- A cantilevered axle at a robot's elbow. A forearm swings on it, and beyond the forearm it carries a levelling crank.
- Datum: the elbow block's face is z = 0, z outward.
- Block: 12 mm H7 bore, 14 mm deep, then an M10 thread to 32.5 mm depth.
- Forearm: dry PTFE-lined bush of 16 mm bore, from z = 7.4 to 22.4. The eye begins at z = 4.9; nearer the block there is room for 27 mm diameter.
- Crank: two ball bearings of 12 mm bore with a spacer of 15 mm outside diameter between them, from z = 50 to z = 80. A loose washer with a 6.4 mm hole closes the end.
- Loads: 34 N m bending at the block's face and 400 N from the forearm, reversing 35 times a minute.
- No lubrication. 80 a year.

Bending at the block decides the design. A plain 12 mm shoulder screw would give the crank little to stand on, so the axle has a 24 mm flange that bears on the block around its 12 mm pilot. Tightening the M10 thread to 40 N m gives about 18 kN. The flange lifts at 18,000 × (24² + 12²)/(8 × 24) = 67,500 N mm, or 68 N m, twice the load.

It is turned from 42CrMo4, hardened and ground, because the dry bush needs a hard, smooth journal. The journal is 15.97 mm and runs to z = 27, so the forearm can float. A 2 mm fillet joins it to the flange; the nominal stress there is 34,000/402 = 85 MPa. The fillet raises it about 1.6 times, to 136 MPa, against the 400 MPa or so that hardened 42CrMo4 bears in reversed bending.

Beyond the journal, 15 mm diameter carries two flats, 13 mm across, for the spanner. At z = 50 it steps to 11.99 mm for the bearings. The seat ends at z = 79, 1 mm short, so the washer and an M6 end screw clamp the inner rings.

The model, in CadQuery:

```python
"""Crank axle. It takes the place of one elbow screw, and carries the crank beyond the forearm.
Its flange bears on the elbow block at z = 0 and takes the crank's moment: 34 N m at most, of the 68 that would lift it."""

import math
import cadquery as cq

PITCH = {5: 0.8, 6: 1, 8: 1.25, 10: 1.5, 12: 1.75, 16: 2}
TAP_DRILL = {5: 4.2, 6: 5, 8: 6.8, 10: 8.5, 12: 10.2, 16: 14}
LEAD_IN = 0.5
SLIDE_FIT = 0.03
PLATE = 20
WALL_W = 190
HEAD_W = WALL_W + PLATE
FLANGE_Z = -40
PIVOT_W = HEAD_W + FLANGE_Z  # from the robot's middle plane to the elbow block's face; CRANK_W runs from the same plane to the crank
AXLE_BUSH = (16, 18, 15)
ELBOW_PIN = 12
ELBOW_PIN_SUNK = 14
ELBOW_THREAD = 16
ELBOW_NECK = (7.9, 3)
CRANK_W = 220
CRANK_T = 30
CRANK_BEARING = (12, 24, 6, 15.8)
AXLE_FLANGE, AXLE_FLANGE_T, AXLE_FILLET, AXLE_JOURNAL_END = 24, 4, 2, 27
AXLE_FLATS = 13
FLATS_LENGTH = 9
SPACER = 15


def turned(*profile):
    """A body of revolution about z, from the corners (diameter, z) of its section."""
    return (
        cq.Workplane("XZ")
        .polyline([(d / 2, z) for d, z in profile])
        .close()
        .revolve(360, (0, 0, 0), (0, 1, 0))
    )


def drill_point(d):
    return d / 2 / math.tan(math.radians(59))


def tapped(d, depth):
    """A blind thread; the tap drill goes three pitches further."""
    core, end = TAP_DRILL[d], depth + 3 * PITCH[d]
    return turned((0, 0), (d, 0), (d, -depth), (core, -depth), (core, -end), (0, -end - drill_point(core)))


def flats(across, z):
    """What a spanner's flats take off a round piece along z."""
    return (
        cq.Workplane("XY", origin=(0, 0, z))
        .pushPoints([(0, -across), (0, across)])
        .box(2 * across, across, FLATS_LENGTH)
    )


AXLE_PILOT, AXLE_JOURNAL, AXLE_SEAT = ELBOW_PIN - SLIDE_FIT, AXLE_BUSH[0] - SLIDE_FIT, CRANK_BEARING[0] - 0.01
AXLE_NECK, AXLE_TIP, AXLE_STEP = ELBOW_NECK[1] - ELBOW_PIN_SUNK, -ELBOW_PIN_SUNK - ELBOW_THREAD, CRANK_W - PIVOT_W
AXLE_END, AXLE_FLATS_Z = AXLE_STEP + CRANK_T - 1, (AXLE_JOURNAL_END + AXLE_STEP) / 2
END_THREAD = 12.5

pilot, journal, bearing, neck = AXLE_PILOT, AXLE_JOURNAL, AXLE_SEAT, ELBOW_NECK[0]
axle = turned(
    (0, AXLE_TIP), (8, AXLE_TIP), (10, AXLE_TIP + 1), (10, -ELBOW_PIN_SUNK), (neck, -ELBOW_PIN_SUNK), (neck, AXLE_NECK),
    (pilot - 2 * LEAD_IN, AXLE_NECK), (pilot, AXLE_NECK + LEAD_IN), (pilot, 0), (AXLE_FLANGE, 0), (AXLE_FLANGE, AXLE_FLANGE_T),
    (journal, AXLE_FLANGE_T), (journal, AXLE_JOURNAL_END), (SPACER, AXLE_JOURNAL_END + 2), (SPACER, AXLE_STEP),
    (bearing, AXLE_STEP), (bearing, AXLE_END - LEAD_IN), (bearing - 2 * LEAD_IN, AXLE_END), (0, AXLE_END),
)
root = axle.edges("%CIRCLE").filter(
    lambda e: abs(e.Center().z - AXLE_FLANGE_T) < 1e-3 and e.radius() < AXLE_FLANGE / 2 - 1
)
axle = (
    root.fillet(AXLE_FILLET)
    .cut(tapped(6, END_THREAD).translate((0, 0, AXLE_END)))
    .cut(flats(AXLE_FLATS, AXLE_FLATS_Z))
)

result = axle
```
